- Holds a drone's 4.8 kg battery down on its connector. It snaps in by itself as the pack is lowered, and one gloved thumb frees it.
- Datum: top of the shelf under the connector (z = 0), the rear face of the pack's nose (x = 0, forward positive), the middle (y = 0).
- The nose has a ledge at z = 58, 7 mm deep and 61 mm wide. The pack's top is at z = 75.
- M3 inserts in the shelf at x = -14, y = ±18.
- A cover's edge stands at x = -15 from z = 19 up to 55.
- Load: 50 N upward from the pack in a sharp drop. Several dozen battery changes a day in season.
- Outdoors, dust and spray. 1,500 a year.

One springy piece can do it all: a foot, an upright arm and a hook. I mould it in glass-filled nylon, which springs back over many cycles and needs no separate spring or pin.

The hook reaches 2.5 mm over the ledge, with a flat underside 0.2 mm above it, so an upward pull doesn't cam it open. Above the hook a slope lets the descending nose push the arm back.

The arm is 53 mm wide and 2.7 mm thick at the foot, thinning to about 1.1 mm at the top, which is also its draft. Bent 2.5 mm at 55 mm above the foot, it strains by about 0.24 percent at its root, taper included. It runs on to z = 90, 15 mm above the pack's top, where the thumb has room to pull it back. If it ended just under the pack's top, the thumb would have to enter the slot between arm and pack, which is only 9 mm wide there, too narrow for a glove. The mould opens along the arm, and a slide forms the face under the hook.

The model, in FreeCAD:

```python
"""Battery catch. A springy arm on a foot; its hook lies over the battery's ledge. x = 0 on its own front face, 1.5 mm behind the rear face of the pack's nose; z = 0 on the shelf."""

import math
import FreeCAD as App
import Part
from FreeCAD import Vector

DRAFT = 1
CLEAR = {3: 3.4, 4: 4.5, 5: 5.5, 6: 6.6}  # clearance holes
SHELF_Z = 470
BATTERY_NOSE_X = -184
LEDGE_Z = 528
CATCH_W = 56
CATCH_T = 3
CATCH_ARM = 2.7
CATCH_HOOK = 2.5
CATCH_TOP = 560  # 15 above the pack, where a gloved thumb has room
CATCH_FOOT = 20
CATCH_X = BATTERY_NOSE_X - 1.5  # the face toward the battery
CATCH_SCREWS = [(-198, -18), (-198, 18)]


def oblong(x0, x1, y0, y1, z, r=0):
    """The outline of a rectangle at height z, its corners rounded by r."""
    if not r:
        corners = [(x0, y0), (x1, y0), (x1, y1), (x0, y1), (x0, y0)]
        return Part.makePolygon([Vector(x, y, z) for x, y in corners])
    centres = [(x0 + r, y0 + r, 180), (x1 - r, y0 + r, 270), (x1 - r, y1 - r, 0), (x0 + r, y1 - r, 90)]
    arcs = [Part.makeCircle(r, Vector(x, y, z), Vector(0, 0, 1), a, a + 90) for x, y, a in centres]
    edges = []
    for arc, following in zip(arcs, arcs[1:] + arcs[:1]):
        edges += [arc, Part.makeLine(arc.Vertexes[-1].Point, following.Vertexes[0].Point)]
    return Part.Wire(edges)


def pad(x0, x1, y0, y1, z0, z1, draft, r=0):
    """A block from z0, where it is true to size, to z1; it narrows by the draft on the way."""
    d = (z1 - z0) * math.tan(math.radians(draft))
    low = oblong(x0, x1, y0, y1, z0, r)
    high = oblong(x0 + d, x1 - d, y0 + d, y1 - d, z1, r - d if r else 0)
    return Part.makeLoft([low, high], True, True)


hook, top, half = LEDGE_Z + 0.2 - SHELF_Z, CATCH_TOP - SHELF_Z, CATCH_W / 2
reach = CATCH_X - BATTERY_NOSE_X

foot = pad(-CATCH_FOOT, 0, -half, half, 0, CATCH_T, DRAFT, 1)
arm = pad(-CATCH_ARM - 0.1, -0.1, 1.5 - half, half - 1.5, CATCH_T, top, 0.52)

nose = pad(-2, CATCH_HOOK - reach, -half / 2, half / 2, hook, hook + 12, DRAFT)
slope = [(hook + 1, CATCH_HOOK - reach), (hook + 12, -1.5), (hook + 13, -1.5), (hook + 13, 9), (hook + 1, 9)]
profile = Part.makePolygon([Vector(x, -half, z) for z, x in slope + slope[:1]])
nose = nose.cut(Part.Face(profile).extrude(Vector(0, CATCH_W, 0)))

catch = foot.multiFuse([arm, nose]).removeSplitter()
for x, y in CATCH_SCREWS:
    catch = catch.cut(Part.makeCylinder(CLEAR[3] / 2, CATCH_T, Vector(x - CATCH_X, y, 0)))

result = catch
Part.show(result)
```
